Design the pin that carries a planet gear in the first stage of a winch gearbox and also holds the two plates of its carrier together. Measured from the outer face of the drive plate, that plate runs from 0 to 3.42 mm, and the back plate from 14.43 to 16.71. Both have 10 mm holes for the pin. Between them come a 0.61 wear plate with 12.1 mm holes, and the planet, whose lined bush is 12 inside and 10 long. The plates must stay that far apart so that the planet keeps its end play. Outside the plates there is little room: on each side a thrust washer, 41 across and 2.2 thick on the carrier's axis, keeps the carrier off its neighbour. On the drive plate's side that is the next carrier, whose own rivet heads stand 0.9 high toward these. Three pins at 27 mm radius share 72 N m. They run in grease and are never taken apart. The need is 30,000 a year.

Each pin carries 72 N m / 27 mm / 3 = 889 N, which is light for this diameter. What matters is a hard, smooth journal and plates that cannot work loose.

So it is a shouldered rivet. The middle is 11.96 across and 11.01 long, running with 0.04 of play in the bush. Its shoulders, about 1 mm wide, set the distance between the plates. The tenons are 9.94 and go through the 10 mm holes. Their ends are headed over to 12 across and 0.9 high, and in riveting the tenons also swell tight in the plates.

I turn it from 16MnCr5, harden it and grind the journal, but keep the tenons soft, since a hardened end would crack under the riveting tool. Screws or clips would need more length on both sides of the carrier. On the drive plate's side the two carriers' heads already take 1.8 of the 2.2 mm.

CAD program (CadQuery, mm):

```python
"""First pin."""

import cadquery as cq

FIELDS = "module sun planet ring shift count width pin tenon bush drive_t back_t plate_d".split()
STAGES = {1: (1.5, 12, 24, 60, 0.3, 3, 10, 12, 10, 10, 3.42, 2.28, 78),
          2: (1.5, 12, 24, 60, 0.3, 3, 15, 12, 10, 15, 6.35, 2.28, 78),
          3: (2, 15, 21, 57, 0.15, 4, 22, 18, 16, 20, 7.94, 4.76, 106)}
STAGES = {k: dict(zip(FIELDS, row)) for k, row in STAGES.items()}
END_PLAY = 0.2
RIVET_H = 0.9
RIVET_LIP = 1
PIN_PLAY = 0.04
TENON_PLAY = 0.06
WEAR_T = {1: 0.61, 2: 0, 3: 0}
SPAN = {k: WEAR_T[k] + s["width"] + 2 * END_PLAY for k, s in STAGES.items()}
STACK = {k: s["drive_t"] + SPAN[k] + s["back_t"] for k, s in STAGES.items()}


def rod(d, z0, z1):
    return cq.Workplane("XY", origin=(0, 0, z0)).circle(d / 2).extrude(z1 - z0)


def make_planet_pin(k, riveted=True):
    """A shouldered rivet, whose soft tenons swell tight in riveting; z = 0 is the outer face of the drive plate."""
    s = STAGES[k]
    tenon, head = s["tenon"] - TENON_PLAY, s["tenon"] + 2 * RIVET_LIP
    end, tail = (head, RIVET_H) if riveted else (tenon, RIVET_H * (head / tenon) ** 2)
    return (
        rod(tenon, 0, STACK[k])
        .union(rod(s["pin"] - PIN_PLAY, s["drive_t"], s["drive_t"] + SPAN[k]))
        .union(rod(end, -tail, 0))
        .union(rod(end, STACK[k], STACK[k] + tail))
    )


result = make_planet_pin(1)
```
